- Carries a water monitor that stands out in front of a steel module.
- Datum: the monitor's vertical pan axis, at the shelf's top.
- From below comes the swivel's pilot, 151.9 mm across. Six M8 bolts lie on a 168 mm circle, the first 30° from straight sideways.
- Behind: the module's front plate, face 358 mm from the axis.
- Underneath: a box of 4.8 mm sheet, with outer faces 185 mm to each side and 170 mm ahead.
- Two cables pass up through a 30 mm grommet, 135 mm to the right and 122 mm ahead.
- Jet reaction: 3.6 kN, 353 mm above the shelf, from any direction the monitor can turn to.
- Constant spray. 30 a year.

A jet fired sideways tries to twist the shelf off the front plate: 3.6 kN acts 358 mm out from it, a turning moment of 1.3 kN m. A strip as wide as the box would have only 370 mm of weld to resist that. I let the shelf widen toward the rear, from 370 to 756 mm, which doubles the seam.

It tips the monitor with 3.6 kN × 0.353 m = 1.3 kN m as well. On the six bolts that is about 4 × 1270 / (6 × 0.168) = 5 kN at the worst one. The box walls below support the plate near the swivel and at its front edge.

The plate is S355, 9.5 mm thick, laser-cut and welded in. The swivel hole is 152.4 mm, so the pilot enters freely, and the bolt holes are 9 mm. The front corners are rounded to 10 mm.

CAD program (build123d, mm):

```python
"""Monitor shelf, drawn from its underside up. The pan axis is at x = 0, y = -383; the front is -y and the right side -x."""

from math import cos, radians, sin, tan
from build123d import *

T10 = 9.53
CLEAR = {3: 3.4, 4: 4.5, 5: 5.5, 6: 6.6, 8: 9, 10: 11, 12: 13.5, 16: 17.5, 20: 22}
MODULE_Y = -25
BOX_X = 185
BOX_FRONT = -553
SHELF_X = 378
CHAMBER_D = 152
CAP_PCD = 168
CAP_BOLTS = 6
LOWER_Y = -383
UPPER_Y = 265


def polar(r, angle, centre=(0, 0)):
    return centre[0] + r * cos(radians(angle)), centre[1] + r * sin(radians(angle))


def circle_of(pcd, count, start=0):
    return [polar(pcd / 2, start + 360 * k / count) for k in range(count)]


def mirrored(half):
    """An outline that is symmetric about x = 0, from its half at positive x."""
    return [*half, *((-x, *rest) for x, *rest in reversed(half))]


def outline(points):
    """A face through (x, y) or (x, y, corner radius)."""
    spots, runs = [Vector(*p[:2]) for p in points], []
    for k, p in enumerate(points):
        at, radius = spots[k], p[2] if len(p) > 2 else 0
        back, on = (spots[k - 1] - at).normalized(), (spots[(k + 1) % len(spots)] - at).normalized()
        half = radians(back.get_angle(on)) / 2
        runs.append([at + back * radius / tan(half), at + (back + on).normalized() * (radius / sin(half) - radius), at + on * radius / tan(half)] if radius else [at])
    edges = []
    for run, after in zip(runs, runs[1:] + runs[:1]):
        edges += [Edge.make_three_point_arc(*run)] if len(run) == 3 else []
        edges += [Edge.make_line(run[-1], after[0])] if (run[-1] - after[0]).length > 1e-6 else []
    face = Face(Wire(edges))
    return face if face.normal_at().Z > 0 else -face


def holes(d, *points):
    with Locations(*points):
        Circle(d / 2, mode=Mode.SUBTRACT)


CABLE_HOLE = 30
CABLE_HOLE_AT = (-135, -505)


def swivel_seat(at):
    holes(CHAMBER_D + 0.4, at)
    holes(CLEAR[8], *[(at[0] + u, at[1] + v) for u, v in circle_of(CAP_PCD, CAP_BOLTS, 0 if at[1] == UPPER_Y else 30)])


with BuildPart() as shelf:
    with BuildSketch():
        add(outline(mirrored([(BOX_X, BOX_FRONT, 10), (SHELF_X, MODULE_Y)])))
        swivel_seat((0, LOWER_Y))
        holes(CABLE_HOLE, CABLE_HOLE_AT)
    extrude(amount=T10)

result = shelf.part
```
